Please design the shaft of an outrunner motor that drives a drone's propeller directly, at up to 3,900 rpm. 1,800 a year, used in chemical mist.

Heights are from the motor's foot.

- Two ball bearings, 12 mm bore and 6 wide, sit at 5 to 11 and 29 to 35 mm, with a spacer between their inner rings.
- The rotor's bell sits on the upper inner ring and fills 35 to 44 mm; its bore is 12.00 mm. It must not work loose.
- The propeller's hub is screwed to the bell's top, so the torque doesn't pass through the shaft. The 147 N of lift does, upward.
- The hub is centred by the shaft, in a recess 16.1 mm wide and 2.3 deep.
- From below, an M5 × 10 screw with a washer 2 mm thick holds the lower inner ring, and must clamp the whole stack.

Every surface is round about one axis, so the shaft is turned from 303 stainless, which cuts cleanly and needs no coating in the mist.

The journal is 11.99 mm, a sliding fit in the bearings. Above 35 mm it grows to 12.04 mm, which gives a 0.04 mm press in the bell; a short taper leads in.

On top is a head, 16 mm wide and 2 high. It bears on the bell, so lift pulls against a solid shoulder as well as the press fit, and it centres the propeller's hub with 0.1 mm of play.

The lower end stops at 5.5 mm, half a millimetre inside the bearing. The washer therefore meets the inner ring and not the shaft, and the screw clamps both rings, spacer and bell together. The screw reaches 7.5 mm into an M5 thread 11 mm deep.

Strength isn't in question, though lift is the least of the loads: 147 N over the hollow section's 93 mm² is under 2 MPa. Tightened to 3.5 N m, the screw pulls with about 3.5 N m / (0.2 × 5 mm) = 3.5 kN, which is 38 MPa there. When the drone tilts at 2 rad/s, a two-bladed propeller of about 0.006 kg m² bends the shaft with up to 2 × 0.006 × 408 × 2 = 9.8 N m at full speed. At the upper bearing, where the shaft is solid, that is 58 MPa, or about 90 MPa with clamp and lift; 303 yields at 190 MPa or more.

The model, in CadQuery:

```python
"""Motor shaft."""

import math
import cadquery as cq

PITCH = {3: 0.5, 4: 0.7, 5: 0.8, 6: 1}
LEAD_IN = 0.5
POST_TOP = 35
BEARING_BORE = 12
BEARING_W = 6
BEARINGS_Z = (5, POST_TOP - BEARING_W)
JOURNAL_D = BEARING_BORE - 0.01
SHAFT_END = BEARINGS_Z[0] + 0.5
BELL_TOP = 44
SHAFT_HEAD_D, SHAFT_HEAD_H, SHAFT_PRESS, SHAFT_TAP, SHAFT_DRILL = 16, 2, 0.04, 11, 14


def tan(a):
    return math.tan(math.radians(a))


end, r, seat, core = SHAFT_END, JOURNAL_D / 2, (BEARING_BORE + SHAFT_PRESS) / 2, (5 - PITCH[5]) / 2
shaft = (
    cq.Workplane("XZ")
    .polyline([
        (2.5, end),
        (r - LEAD_IN, end),
        (r, end + LEAD_IN),
        (r, POST_TOP),
        (seat, POST_TOP + LEAD_IN),
        (seat, BELL_TOP),
        (SHAFT_HEAD_D / 2, BELL_TOP),
        (SHAFT_HEAD_D / 2, BELL_TOP + SHAFT_HEAD_H - LEAD_IN),
        (SHAFT_HEAD_D / 2 - LEAD_IN, BELL_TOP + SHAFT_HEAD_H),
        (0, BELL_TOP + SHAFT_HEAD_H),
        (0, end + SHAFT_DRILL + core / tan(59)),
        (core, end + SHAFT_DRILL),
        (core, end + SHAFT_TAP),
        (2.5, end + SHAFT_TAP),
    ])
    .close()
    .revolve(360, (0, 0, 0), (0, 1, 0))
)

result = shaft
```
